- Two of these centre a damper's lower eye in the fork of a suspension arm and let the eye turn.
- Datum: middle of the eye, on the axis of its bolt.
- Eye: 12 mm bore, 15 mm wide, ±7.5 mm from the datum.
- Fork: its inner faces are at ±26 mm. An M8 bolt passes through both legs and is tightened fully.
- The eye must still swing freely with the bolt tight.
- Load: a 15 N/mm spring, squeezed 39 mm at full bump, puts about 600 N on the eye.
- Fitting: damper and spacers go into the fork together, with one hand free for the bolt.
- Rain, grit and road salt.
- Yearly need: 320.

A tight bolt would pinch the eye unless something solid runs past it. Each spacer therefore has a spigot, 11.96 mm across and 7.6 mm long, that goes into the eye from its side. The two spigots butt at 15.2 mm, so a 15 mm eye keeps 0.2 mm of float however hard the bolt is pulled. The spigots also keep the spacers in the eye while the damper is lifted in.

The shoulder is 18.3 mm long, which makes the pair 51.8 mm in a 52 mm fork: it slips in, and the bolt closes the last 0.2 mm. The bore is 8.2 mm for M8. Pressure in the eye is 600 / (12 × 15) = 3.3 MPa. The spigot is a bearing surface in wet grit, so I take 420 stainless, bought hardened and tempered, and passivate it. The body keeps the bar's 15.9 mm diameter, so only the spigot is turned down; its tip is tapered to find the bore.

CAD program (build123d, mm):

```python
"""Damper spacer. Its spigot sticks in the damper's lower eye, so that both go into the fork with the damper. Two spigots butt, and the eye turns on them.
The end that lies on the fork's leg is z = 0; the spigot points along +Z, and its tip, at z = 25.9, comes to the middle of the eye."""

from build123d import *

LEAD_IN, EDGE_BREAK = 0.5, 0.3
END_FLOAT = 0.1
FORK_GAP = 52
EYE_HOLE = 8.2
SPACER_D = 15.875
SPACER_SPIGOT = (11.96, 7.6)
SPACER_L = FORK_GAP / 2 - END_FLOAT - SPACER_SPIGOT[1]


def outline(corners, plane=Plane.XY):
    """A closed outline; a corner with a third number is rounded to that radius."""
    with BuildSketch(plane) as shape:
        with BuildLine():
            Polyline(*[corner[:2] for corner in corners], close=True)
        make_face()
        for x, y, radius in (corner for corner in corners if len(corner) == 3):
            fillet(shape.vertices().sort_by_distance((x, y, 0))[0], radius)
    return shape.sketch


bore, spigot, tip = EYE_HOLE / 2, SPACER_SPIGOT[0] / 2, SPACER_L + SPACER_SPIGOT[1]
with BuildPart() as spacer:
    revolve(outline([(bore, 0), (SPACER_D / 2, 0), (SPACER_D / 2, SPACER_L), (spigot, SPACER_L), (spigot, tip - LEAD_IN), (spigot - EDGE_BREAK, tip), (bore, tip)], Plane.XZ))

result = spacer.part
```
